- Job: connects one fixed contact of a plug-in relay to its socket, and holds that contact still.
- Datum: the blade's tip, on its centreline.
- Socket: takes a blade 0.5 x 2.2 mm. Some users solder a wire to the blade instead.
- Base: a plastic plate from 6.4 to 10.6 mm above the tip, with a slot of 0.5 x 2.2 mm. Plugging in pushes the terminal up through it; unplugging pulls it down.
- Contact: a silver rivet with a 1.2 mm shank and a 2.4 mm head, centred 13.4 mm up.
- Neighbours: identical terminals at 4.4 mm pitch, at up to 250 V AC. Midway between them stands a plastic partition 0.8 mm thick, set in a groove in the base and taller than the terminals.
- Current: 10 A continuously, in air at 40 °C.
- The contact gap is set after assembly by bending the part above the base.
- Number: 4,000,000 a year.

Four million a year of a flat part means a progressive die. Brass C260 conducts well enough and bends without cracking when the gap is set. One 0.5 mm strip serves as blade and contact support, so nothing has to be joined.

Above the base the strip widens from 2.2 to 2.6 mm. The two 0.2 mm shoulders stand on the base and take the pull of unplugging. For the push of plugging in, a lug 1.2 mm wide is staked out by 0.2 mm just under the base, once the terminal is in its slot. At 2.6 mm wide, neighbours still stand 1.8 mm apart, which leaves 0.5 mm on each side of the partition. The insulation relies on that partition and its groove, which lengthen the way over the base from one terminal to the next.

The top ends at 15.2 mm, which leaves 0.6 mm of brass beyond the contact's head. A 1 mm hole, 1.6 mm from the tip, takes a soldered wire. The full blade has 1.1 mm², so 10 A makes 9 A/mm². Beside the solder hole 0.6 mm² remains, or 17 A/mm² over a very short length. The tip's corners are rounded by 0.5 mm to find the socket.

CAD program (CadQuery, mm):

```python
"""Contact terminal."""

import cadquery as cq

BLADE_W, BLADE_T, BLADE_L, SOLDER_HOLE_Z = 2.2, 0.5, 6.4, 1.6
BASE_T = 4.2
DECK = BLADE_L + BASE_T
TAG_W, SMALL_HOLE, STAKE_W, STAKE_H, STAKE_OUT = 2.6, 1, 1.2, 0.35, 0.2
CONTACT_TOP = 15.2
CONTACT_Z = 13.4
RIVET_D = 1.2

underside = BLADE_L

blade = (
    cq.Workplane("XY")
    .box(BLADE_T, BLADE_W, DECK, centered=(True, True, False))
    .edges("|X and <Z")
    .fillet(0.5)
)
tag = (
    cq.Workplane("XY", origin=(0, 0, DECK))
    .box(BLADE_T, TAG_W, CONTACT_TOP - DECK, centered=(True, True, False))
    .edges("|X and >Z")
    .fillet(0.4)
)
holes = (
    cq.Workplane("YZ")
    .moveTo(0, SOLDER_HOLE_Z)
    .circle(SMALL_HOLE / 2)
    .moveTo(0, CONTACT_Z)
    .circle(RIVET_D / 2)
    .extrude(BLADE_T, both=True)
)
stake = cq.Workplane("XY", origin=(0, 0, underside - STAKE_H)).box(
    STAKE_OUT, STAKE_W, STAKE_H, centered=(False, True, False)
)

terminal = (
    blade.union(tag)
    .cut(holes)
    .union(stake.translate((BLADE_T / 2, 0, 0)))
    .cut(stake.translate((-BLADE_T / 2, 0, 0)))
)

result = terminal
```
